An air cylinder on top of a column drives a carriage that hangs well below it. This rod bridges the gap.

Requirements:
- Above: the cylinder's 10 mm piston rod, with an M6 thread 12 mm deep in its end.
- Below: a floating joint with an M6 thread 10 mm deep.
- The two end faces are 110 mm apart, on one axis.
- Force: 245 N push and 206 N pull every cycle, with short peaks estimated at 900 N at the ends of the stroke. About 0.9 million cycles a year.
- Both joints are tightened with thread locker, and the rod must be held by a spanner meanwhile.
- A flat plate stands 24 mm behind the axis.
- Indoor air, no coating that can flake.
- 150 a year.

The rod is turned from 10 mm 303 stainless bar, the same diameter as the piston rod. 303 cuts cleanly and needs no coating. The body is 110 mm between its shoulders, with a 9 mm M6 stud at each end. That is 1 mm less than the shallower thread, so the shoulder seats before the stud bottoms.

The first 2 mm of each stud, next to the shoulder, are a neck 4.6 mm in diameter. It lets the thread run out, so the shoulder lies flat against its neighbour and the stud isn't bent at every stroke. It is also the weakest section: 900 N on 16.6 mm² is 54 MPa, and tightening adds more. Tighten both joints to 2 N m. That pulls the stud with about 1.7 kN (2 N m / (0.2 × 6 mm)), enough to keep the shoulder shut against 900 N. Even if the peak adds in full, the neck carries 2.6 kN, or 155 MPa, and about 180 MPa with the twist of tightening, against a yield strength of at least 190 MPa for annealed 303. The 10 N m usual for a steel M6 screw would pull with 8.3 kN, or 500 MPa, and ruin the neck.

Two flats, 8 mm apart and 10 long, start 12 mm above the lower shoulder. They take an 8 mm spanner while the joints are tightened.

The part in CadQuery (millimetres):

```python
"""Extension rod."""

import cadquery as cq

SIDES = (-1, 1)
lead_in = 0.5
cylinder_rod_d = 10
extension_l = 110
extension_stud = 9
extension_relief, extension_flats = (4.6, 2), (8, 10, 12)  # neck and its width; across flats, their length and height

neck, neck_w = extension_relief
across, flat_l, flat_z = extension_flats
r, stud = cylinder_rod_d / 2, 3
end = [(0, extension_stud), (stud - 0.7, extension_stud), (stud, extension_stud - 0.7), (stud, neck_w), (neck / 2, neck_w),
       (neck / 2, 0), (r - lead_in, 0), (r, -lead_in)]

rod = (
    cq.Workplane("XZ")
    .polyline([(x, -z) for x, z in end] + [(x, extension_l + z) for x, z in reversed(end)])
    .close()
    .revolve(360, (0, 0, 0), (0, 1, 0))
)
flats = (
    cq.Workplane("XY", origin=(0, 0, flat_z))
    .pushPoints([(0, s * (across + r) / 2 if False else s * (across / 2 + r / 2)) for s in SIDES])
    .rect(2 * r, r)
    .extrude(flat_l)
)

result = rod.cut(flats)
```
